Once per shaft turn this cam must rock a lever up and down twice, driving it both ways. Its axis is the datum, seen from the front, where the lever runs; the cam turns anticlockwise.

The shaft is 35 mm with a 10 × 8 key, 5 mm deep in the shaft. The cam is clamped between a 42 mm collar in front and a flat-faced neighbour 16 mm behind it. The lever pivots 70 mm right and 55 mm below the axis. Its 70 mm arm lies level to the left at rest and carries a 16 mm roller that reaches 9.5 mm behind the cam's front face.

From mid-rest, with the key at 225° anticlockwise from the right, the roller rises 11.7 mm between 10° and 60°, falls between 120° and 170°, then mirrors this. Moves follow the modified sine law. Roller play is 0.02 mm at most.

Flank force is 600 N, in oil. Neighbouring parts leave 143 mm of diameter. Yearly need: 300.

A closed groove in the front face drives the roller up and down without a spring. It is 16.02 mm wide for the 16 mm roller and 11.5 mm deep, 2 mm deeper than the roller reaches. That leaves a 4.5 mm floor in the 16 mm disc.

At rest the roller's centre is 55 mm from the axis, so the groove's outer flank lies at 63 mm. A 138 mm disc leaves a 6 mm rim around it.

With the flank taken as flat, 600 N over 9.5 mm gives a contact pressure of about 540 MPa. The flanks therefore need a hard skin, and nitriding steel takes one with little distortion. The blank is turned, broached and stress relieved before the groove is milled. After nitriding, the bore is ground and the flanks are polished.

The model, in build123d:

```python
"""Lift cam."""

import math
from build123d import *

IN_X = 170
IN_Z = 100
OUT_Y = 66
KEY_ANGLE = 225
CAM_SEAT_D = 35
CAM_KEY = (10, 8, 45)
HUB_KEY_DEPTH = 3.3
LIFT = 30
RISE = (10, 60)
FALL = (120, 170)
ROLLER_D = 16
ROLLER_W = 10
ROLLER_GAP = 0.5
TRACK_PLAY = 0.02
FLOOR_CLEAR = 2
SWING_CAM_W = 36
LIFT_CAM_D, LIFT_CAM_Y, CAM_EDGE = 138, 32, 1
LIFT_CAM_W = OUT_Y - SWING_CAM_W / 2 - LIFT_CAM_Y
TRACK_DEPTH = ROLLER_W - ROLLER_GAP + FLOOR_CLEAR
PIVOT_X, PIVOT_Z, CAM_ARM, TIP_ARM = 240, 45, 70, 180


def polar(r, angle):
    return r * math.cos(math.radians(angle)), r * math.sin(math.radians(angle))


def modified_sine(angle, start, end):
    """Share of a move done at this input angle."""
    t = min(max((abs((angle + 180) % 360 - 180) - start) / (end - start), 0), 1)
    if 1 / 8 < t < 7 / 8:
        return (2 + math.pi * t - 2.25 * math.sin(math.pi * (1 + 4 * t) / 3)) / (4 + math.pi)
    return (4 * round(t) + math.pi * t - math.sin(4 * math.pi * t) / 4) / (4 + math.pi)


def lift_at(angle):
    return LIFT * (modified_sine(angle, *RISE) - modified_sine(angle, *FALL))


def rock_at(angle):
    return math.degrees(math.asin(lift_at(angle) / TIP_ARM))


def on_cam(point, angle):
    """Where a point beside the cam lies on it, once the input has turned so far; the keyway is on +x."""
    return Vector(point).rotate(Axis.Z, -angle - KEY_ANGLE)


def lift_flank(angle, side, inset=0):
    """A point of the lift groove's outer (+1) or inner (-1) flank, or that far in from it."""
    def centre(a):
        x, y = polar(CAM_ARM, rock_at(a))
        return on_cam((PIVOT_X - IN_X - x, PIVOT_Z - IN_Z + y), a)
    outward = Vector(0, 0, 1).cross(centre(angle + 0.01) - centre(angle - 0.01)).normalized()
    return centre(angle) + outward * side * ((ROLLER_D + TRACK_PLAY) / 2 - inset)


def keyed_bore():
    with BuildSketch() as bore:
        Circle(CAM_SEAT_D / 2)
        Rectangle(CAM_SEAT_D / 2 + HUB_KEY_DEPTH, CAM_KEY[0], align=(Align.MIN, Align.CENTER))
    return bore.sketch


with BuildPart() as cam:
    Cylinder(LIFT_CAM_D / 2, LIFT_CAM_W, align=(Align.CENTER, Align.CENTER, Align.MAX))
    chamfer(cam.edges().filter_by(GeomType.CIRCLE), CAM_EDGE)
    with BuildSketch():
        for side, mode in ((1, Mode.ADD), (-1, Mode.SUBTRACT)):
            with BuildLine():
                Spline([lift_flank(a, side) for a in range(0, 360, 2)], periodic=True)
            make_face(mode=mode)
    extrude(amount=TRACK_DEPTH, dir=(0, 0, -1), mode=Mode.SUBTRACT)
    extrude(keyed_bore(), -LIFT_CAM_W, mode=Mode.SUBTRACT)

result = cam.part
```
